Wanted: a tyre for the driven wheels of a pavement robot, six to a robot and 600 a year. Datum: the wheel's axis and the middle plane of the rim.

The rim is 160 mm in diameter and 42 mm wide between two flanges of 170 mm. One flange belongs to a cover that is screwed on after the tyre, so the tyre need not stretch over it. The axle runs 104 mm above the ground.

A wheel carries up to 175 N and drives with up to 16 N m. The robot turns by skidding its wheels sideways, with up to 140 N on one, at speeds up to 8 km/h. Expect wet slabs, broken glass, and -10 to 40 °C. The operator has nobody to mend punctures. Suspension parts begin 35 mm inward of the middle plane.

Broken glass and no repair service rule out air, so the tyre is solid natural rubber, moulded to 208 mm diameter and 52 mm width.

It needs no glue. The bore is 158 mm for a 160 mm rim, and the foot is 44 mm wide for a 42 mm gap, so the second flange squeezes it as its screws go in. With a rubber modulus of 3 MPa that squeeze is about 0.14 MPa on both flanks. At a friction of 0.5 it holds roughly 29 N m against the motor's 16; this remains to be tested.

The tread is crowned, 4.5 mm lower at the shoulders, so that turning scrubs a narrower band. Sixteen swept grooves a side, 2 mm wide and 1.2 mm deep near the middle, 1.6 mm at the shoulders, alternate left and right. They stop short of the middle plane, so the mould can part there, and they are shallow enough for the rubber to spring out. Forty-eight small notches a side break up the shoulders.

The part in CadQuery (millimetres):

```python
"""Tyre."""

import cadquery as cq

TYRE_D = 208
TYRE_W = 52
GROOVES, GROOVE_W, GROOVE_DEPTH = 16, 2, 1.2
RIM_D = 160
RIM_W = 42
FLANGE_D = 170
TYRE_GRIP = 1
SIDES = (-1, 1)  # below and above the middle plane, along z


def at_x(x):
    """Sketch plane with y across and z up; it extrudes toward +x."""
    return cq.Workplane("YZ", origin=(x, 0, 0))


def slot_arc(plane, start, middle, end, width):
    """A round-ended slot along the arc through three points."""
    points = [cq.Vector(*p) for p in (start, middle, end)]
    arc = cq.Edge.makeThreePointArc(*points)
    centre = arc.arcCenter()
    across = [(p - centre).normalized() * (width / 2) for p in points]
    outer = [p + a for p, a in zip(points, across)]
    inner = [p - a for p, a in zip(points, across)]
    start_tip = points[0] - arc.tangentAt(0) * (width / 2)
    end_tip = points[2] + arc.tangentAt(1) * (width / 2)
    return (
        plane.moveTo(outer[0].x, outer[0].y)
        .threePointArc(outer[1], outer[2])
        .threePointArc(end_tip, inner[2])
        .threePointArc(inner[1], inner[0])
        .threePointArc(start_tip, outer[0])
        .close()
    )


def tyre_body(sunk=0.0):
    crown, half, bead, lip = TYRE_D / 2 - sunk, TYRE_W / 2 - sunk, RIM_W / 2 + TYRE_GRIP, FLANGE_D / 2 + 0.3
    return (
        cq.Workplane("XZ")
        .moveTo(lip + 1, -half + 1)
        .lineTo(lip, -bead)
        .lineTo(RIM_D / 2 - TYRE_GRIP, -bead)
        .lineTo(RIM_D / 2 - TYRE_GRIP, bead)
        .lineTo(lip, bead)
        .lineTo(lip + 1, half - 1)
        .threePointArc((crown - 11, half - 0.6), (crown - 4.5, half - 7))
        .threePointArc((crown, 0), (crown - 4.5, 7 - half))
        .threePointArc((crown - 11, 0.6 - half), (lip + 1, -half + 1))
        .close()
        .revolve(360, (0, 0, 0), (0, 1, 0))
    )


def make_tyre():
    """Solid rubber, with swept grooves that alternate from side to side and notched shoulders."""
    cutters = cq.Workplane("XY")
    for side in SIDES:
        groove = slot_arc(
            at_x(TYRE_D / 2 - 14), (22, side * 2.5), (4, side * 7.5), (-11, side * 18.5), GROOVE_W
        ).extrude(16).val()
        notch = (
            cq.Workplane("XY")
            .box(TYRE_D / 2 + 14, 2.8, 13, centered=(False, True, True))
            .translate((TYRE_D / 2 - 14, 0, side * 23.5))
            .val()
        )
        cutters.add(
            cq.Workplane("XY")
            .polarArray(0, side * 90 / GROOVES, 360, GROOVES)
            .eachpoint(lambda loc: groove.moved(loc))
        )
        cutters.add(
            cq.Workplane("XY")
            .polarArray(0, side * 90 / GROOVES + 4, 360, 3 * GROOVES)
            .eachpoint(lambda loc: notch.moved(loc))
        )
    return tyre_body().cut(cutters.combine().cut(tyre_body(GROOVE_DEPTH)))


result = make_tyre()
```
